An indoor robot's chassis has a 4 mm deck plate that needs a stiffener along each side, between castors whose swivel centres are 650 mm apart. From the middle of the stiffener's underside, the deck reaches 388 mm each way; 30 mm wide cross members rest on top at ±322, and end beams from ±345 outward, all 50 mm above the deck. A battery strap lands on top too, and is held down at 180 and 216 mm ahead of the middle. Other parts leave 13 mm inboard and 11 mm outboard of the centre line. In the worst case the drive wheels hang free and each stiffener carries 417 N at mid-span. The robot is used indoors on floors that may be wet, and 200 stiffeners are needed a year.

The deck needs depth rather than weight, and the cross members already fix the height at 50 mm. A standard 50 × 20 × 2 mm steel box tube fits the 24 mm of width, welds to the steel around it, and only needs sawing and two holes.

The load gives 417 N × 650 mm / 4 = 68 N m. With a section modulus of about 2,900 mm³ that is 23 MPa, and the sag is about 0.16 mm, so a 2 mm wall is ample.

At 750 mm long, the tube runs 30 mm under each end beam, which leaves length for a weld. Two 3.3 mm holes in the top wall, at 180 and 216 mm, take 4.2 mm tapping screws for the strap, because no loose nut could be held inside the closed tube. It is powder coated together with the welded chassis.

The model, in CadQuery:

```python
"""Rail. x points forward; the origin lies at the tube's centre, 25 mm above the middle of its underside."""

import cadquery as cq

SIDES = (1, -1)

RAIL, RAIL_WALL = (750, 20, 50), 2
BATTERY_X = 198
STRAP_SCREWS = [(BATTERY_X + side * 18, 0) for side in SIDES]


def make_rail():
    length, width, height = RAIL
    bore = (
        cq.Workplane("XY")
        .box(length, width - 2 * RAIL_WALL, height - 2 * RAIL_WALL)
        .edges("|X")
        .fillet(RAIL_WALL)
    )
    return (
        cq.Workplane("XY")
        .box(length, width, height)
        .edges("|X")
        .fillet(2 * RAIL_WALL)
        .cut(bore)
        .faces(">Z")
        .workplane(origin=(0, 0, 0))
        .pushPoints(STRAP_SCREWS)
        .hole(3.3, RAIL_WALL)
    )


result = make_rail()
```
